- The control panel in the tail of a mobile robot, for 200 robots a year.
- Datum: the panel's centre, seen from behind; right and up are positive.
- Seat: a recess of 168.6 × 144.6 mm in a plastic cover, 5 mm deep, with a narrow rim and four M4 threads at (±77, ±65).
- Stop button at (-47, 58) and power button at (0, 58), both on 16 mm threads with nuts behind.
- Charging socket, 8 mm thread, at (51, 58). Snap-in USB socket, 7 × 15 mm, at (-71, 24).
- Charging plate, 130 × 98 mm, centred at (0, -7), with M3 threads at (±59, 35) and (±59, -49). Behind it, contact links 48 mm wide at heights 0.5 and -30.5, and a receiver 68 × 11 mm at height 32, need a way through.
- A hand may slap the stop button with 100 N.
- The panel must come out from behind for service.

This is a flat plate with holes, so it is laser-cut from 2 mm 5052 and powder coated. No bend is needed, because the recess supports it all round.

At 168 × 144 mm it has 0.3 mm a side in the recess, and its face lies 3 mm below the cover's, out of the way of scrapes. Four M4 screws from outside free the whole panel.

The two buttons get 16.2 mm holes and the charging socket 8.2 mm. The buttons sit 14 mm from the top edge, so a slap on the stop button goes almost straight into the rim.

One opening of 96 × 82 mm lies behind the charging plate. Its centre is 5 mm above the plate's, because the receiver sits high: the opening ends at 39 mm and the receiver at 37.5 mm. The plate hides the opening completely, and its screw holes still have 9 mm of metal beside it.

The part in build123d (millimetres):

```python
"""Rear panel. x across, y up from the panel's middle, z = 0 the outer face."""

from build123d import *

PANEL_W = 168
PANEL_H = 144
PANEL_Z = 134
PANEL_T = 2
PANEL_SCREW = (77, 65)
BUTTON_Z = 192
STOP_X = -47
JACK_X = 51
USB_AT = (-71, 158)
USB_CUTOUT = (7, 15)
DOCK_Z = 127
DOCK_SCREW = (59, 42)
CLEAR = {3: 3.4, 4: 4.5, 5: 5.5, 6: 6.6}
LOW = (Align.CENTER, Align.CENTER, Align.MIN)
BOTH = (1, -1)


def four(x, y):
    return [(i * x, j * y) for i in BOTH for j in BOTH]


def pierce(plane, points, d, length):
    """Holes from the plane along its normal."""
    if points:
        with Locations(*[plane * Pos(*p) for p in points]):
            Cylinder(d / 2, length, align=LOW, mode=Mode.SUBTRACT)


DOCK_BOLTS = four(*DOCK_SCREW)

up, dock = BUTTON_Z - PANEL_Z, DOCK_Z - PANEL_Z
with BuildPart() as panel:
    with BuildSketch():
        RectangleRounded(PANEL_W, PANEL_H, 1.5)
        with Locations((0, dock + 5)):
            RectangleRounded(96, 82, 4, mode=Mode.SUBTRACT)
        with Locations((USB_AT[0], USB_AT[1] - PANEL_Z)):
            RectangleRounded(USB_CUTOUT[0] + 0.2, USB_CUTOUT[1] + 0.2, 0.5, mode=Mode.SUBTRACT)
    extrude(amount=-PANEL_T)
    back = Plane.XY.offset(-PANEL_T)
    pierce(back, four(*PANEL_SCREW), CLEAR[4], PANEL_T)
    pierce(back, [(x, dock + y) for x, y in DOCK_BOLTS], CLEAR[3], PANEL_T)
    pierce(back, [(STOP_X, up), (0, up)], 16.2, PANEL_T)  # 16 mm panel switches
    pierce(back, [(JACK_X, up)], 8.2, PANEL_T)

result = panel.part
```
